- Holds the worm drive that swings an artificial thumb, and carries the thumb's hinge.
- Datum: the wheel's centre; y along its axis, x toward the motor, z out of the palm.
- Wheel: 19.6 mm across. With its clutch and an 18 mm plate it fills y = -6.1 to 6.5 mm, and turns on a 3 mm shoulder bolt, 16 mm long with an M2 end.
- Worm axis: along x at z = -13.1 mm, in two 5 x 13 x 4 mm bearings whose inner faces are at x = ±7.5 mm. An M14 x 0.5 plug closes the motor end at x = 14.5 mm.
- Chassis: a face at z = -14.3 mm with a 15.7 mm wide window along x, and M3 threads at x = 2, y = ±12.5 mm.
- The thumb's carrier stops against flats at x = ±5.5 mm beside the hinge.
- Load: 2 Nm about y, which is 220 N along the worm.
- 200 a year.

Worm and wheel must keep their 13.1 mm centre distance under 220 N, so one block of 7075 holds both, milled from bar.

The worm lies in a barrel of 7.8 mm radius. Both bearing seats are one 13 mm bore, cut from the motor end in a single pass, so they are in line. It ends at a 1.2 mm shoulder with an 11 mm hole. The plug's thread is wider than the bearings, which lets them pass.

Above the barrel a window 12.7 mm wide leaves two cheeks, a little over 3 mm thick, with 0.1 mm of play for the clutch. The bolt's hole is reamed through one cheek and threaded in the other. The cheeks' straight sides are 11 mm apart and serve as the stops.

The barrel's back, 15.6 mm wide, drops into the chassis window and locates the bracket. Two 3 mm ears take the M3 screws.

The model, in CadQuery:

```python
"""Thumb bracket."""

import cadquery as cq

PITCH = {1.6: 0.35, 2: 0.4, 3: 0.5, 3.5: 0.794, 6: 0.5, 8: 0.5, 14: 0.5}
LEAD_IN = 0.3
SMALL_CORNER_R = 1.1
DEEP_CORNER_R = 2.1
M3_CLEAR = 3.2
PIVOT_D = 3
END_PLAY = 0.1
SLIDE_PLAY = 0.05
THUMB_ROOT = (21, -26.3, 30)
MODULE = 0.7
TEETH = 26
WHEEL_W = 5.4
WORM_PITCH_D = 8
WORM_SPAN = 15
WORM_MIDDLE = 14.5
WORM_BEARING_D = 13
WORM_BEARING_W = 4
WORM_SHOULDER_BORE = 11
PLUG_D = 14
PLUG_PROUD = 0.2
CASE_R = 7.8
CASE_HALF = 9.6
CASE_END = 12.7
WINDOW_FAR = 8.7
WINDOW_NEAR = 9.7
WINDOW_DEPTH = 9.3
CHEEK_R = 5.5
CHEEK_SHOULDER = -8.4
CLUTCH_T = 3.8
PRESSURE_T = 0.6
CLUTCH_NUT_T = 1.5
DISC_SPRING_H = 1.2
BOLT_L = 16
BOLT_THREAD_D = 2
BOLT_HEAD_D = 5
BOLT_SUNK = 0.6
BRACKET_WAY, BRACKET_HALF = 1, 7  # way: the side, along y, of the carrier's clutch plate; half: of the length that the cheeks stand on
BRACKET_EAR_T, BRACKET_EAR_HALF, BRACKET_SCREW = 3, 15.6, (2, 12.5)
CHASSIS_FRONT = -12

WHEEL_R = MODULE * TEETH / 2
CENTRES = WHEEL_R + WORM_PITCH_D / 2
WORM_NEAR, WORM_FAR = WORM_MIDDLE - WORM_SPAN / 2, WORM_MIDDLE + WORM_SPAN / 2
WORM_START, WORM_END = WORM_NEAR - WORM_BEARING_W, WORM_FAR + WORM_BEARING_W
CASE_FACE, CASE_FLOOR = WORM_MIDDLE - PLUG_PROUD, -CENTRES - CASE_R
CLUTCH_FACE, DISC_SPRING_AT = -WHEEL_W / 2, WHEEL_W / 2 + PRESSURE_T
CLUTCH_BACK = CLUTCH_FACE - CLUTCH_T
CLUTCH_NUT_AT = DISC_SPRING_AT + DISC_SPRING_H
SLEEVE_END = CLUTCH_NUT_AT + CLUTCH_NUT_T + END_PLAY
FORK_LOW, FORK_HIGH = CLUTCH_BACK - SLIDE_PLAY, SLEEVE_END + SLIDE_PLAY


def case_barrel(x, length):
    return cq.Workplane("YZ", origin=(x, 0, -CENTRES)).circle(CASE_R).extrude(length)


def case_window(way):
    middle = ((WINDOW_NEAR - WINDOW_FAR) / 2, -way * (FORK_LOW + FORK_HIGH) / 2, -WINDOW_DEPTH)
    return (
        cq.Workplane("XY", origin=middle)
        .rect(WINDOW_FAR + WINDOW_NEAR, FORK_HIGH - FORK_LOW)
        .extrude(2 * CASE_HALF)
        .edges("|Z")
        .fillet(DEEP_CORNER_R)
    )


def worm_bore():
    """A blind thread is drilled two pitches deeper."""
    plug, bearing, shoulder = PLUG_D / 2, WORM_BEARING_D / 2, WORM_SHOULDER_BORE / 2
    pilot = (PLUG_D - PITCH[PLUG_D]) / 2
    pilot_depth = WORM_START + 2 * PITCH[PLUG_D]
    bearing_depth = WORM_END - PLUG_PROUD
    through = CASE_FACE + CASE_END
    profile = [
        (0, 0), (0, plug), (-WORM_START, plug),
        (-WORM_START, pilot), (-pilot_depth, pilot),
        (-pilot_depth, bearing), (-bearing_depth, bearing),
        (-bearing_depth, shoulder), (-through, shoulder), (-through, 0),
    ]
    return (
        cq.Workplane("XZ", origin=(CASE_FACE, 0, -CENTRES))
        .polyline(profile)
        .close()
        .revolve(360, (0, 0, 0), (1, 0, 0))
    )


def pivot_bore(way):
    head, pivot, thread = BOLT_HEAD_D / 2 + 0.1, PIVOT_D / 2, BOLT_THREAD_D / 2
    seat = CASE_HALF - BOLT_SUNK
    tip = seat - BOLT_L
    profile = [
        (0, CASE_HALF), (head, CASE_HALF), (head, seat),
        (pivot + LEAD_IN, seat), (pivot, seat - LEAD_IN), (pivot, tip),
        (thread, tip), (thread, -CASE_HALF), (0, -CASE_HALF),
    ]
    return (
        cq.Workplane("XY")
        .polyline([(r, way * y) for r, y in profile])
        .close()
        .revolve(360, (0, 0, 0), (0, 1, 0))
    )


def cheek_outline(half, wide):
    """A cheek's straight sides are the joint's stops."""
    edge = [(half, CASE_FLOOR - 1), (half, CHEEK_SHOULDER), (CHEEK_R, CHEEK_SHOULDER), (CHEEK_R, 0)]
    corners = cq.selectors.BoxSelector(
        (-CHEEK_R - 0.2, -1, CHEEK_SHOULDER - 0.2), (CHEEK_R + 0.2, 1, CHEEK_SHOULDER + 0.2)
    )
    sides = (
        cq.Workplane("XZ", origin=(0, wide, 0))
        .polyline(edge + [(-x, z) for x, z in edge[::-1]])
        .close()
        .extrude(2 * wide)
        .edges("|Y")
        .edges(corners)
        .fillet(SMALL_CORNER_R)
    )
    top = cq.Workplane("XZ", origin=(0, wide, 0)).circle(CHEEK_R).extrude(2 * wide)
    return sides.union(top)


def worm_case(way, half, section):
    """A barrel for the worm and two cheeks for the wheel; section is its outline at the wheel."""
    return (
        cq.Workplane("YZ", origin=(-half, 0, 0))
        .polyline(section)
        .close()
        .extrude(2 * half)
        .intersect(cheek_outline(half, BRACKET_EAR_HALF))
        .union(case_barrel(-half, half - CASE_END))
        .union(case_barrel(half, CASE_FACE - half))
        .cut(case_window(way))
        .cut(worm_bore())
        .cut(pivot_bore(way))
    )


BRACKET_SEAT = THUMB_ROOT[1] - CHASSIS_FRONT


def bracket_section():
    """Its back is a pilot in the chassis' window, and its ears lie on the chassis."""
    ear = BRACKET_SEAT + BRACKET_EAR_T
    half = [(CASE_R, CASE_FLOOR), (CASE_R, BRACKET_SEAT), (BRACKET_EAR_HALF, BRACKET_SEAT), (BRACKET_EAR_HALF, ear), (CASE_HALF, ear), (CASE_HALF, CHEEK_R)]
    return half + [(-y, z) for y, z in half[::-1]]


bracket_holes = (
    cq.Workplane("XY", origin=(0, 0, BRACKET_SEAT))
    .pushPoints([(BRACKET_SCREW[0], way * BRACKET_SCREW[1]) for way in (1, -1)])
    .circle(M3_CLEAR / 2)
    .extrude(BRACKET_EAR_T)
)

result = worm_case(BRACKET_WAY, BRACKET_HALF, bracket_section()).cut(bracket_holes)
```
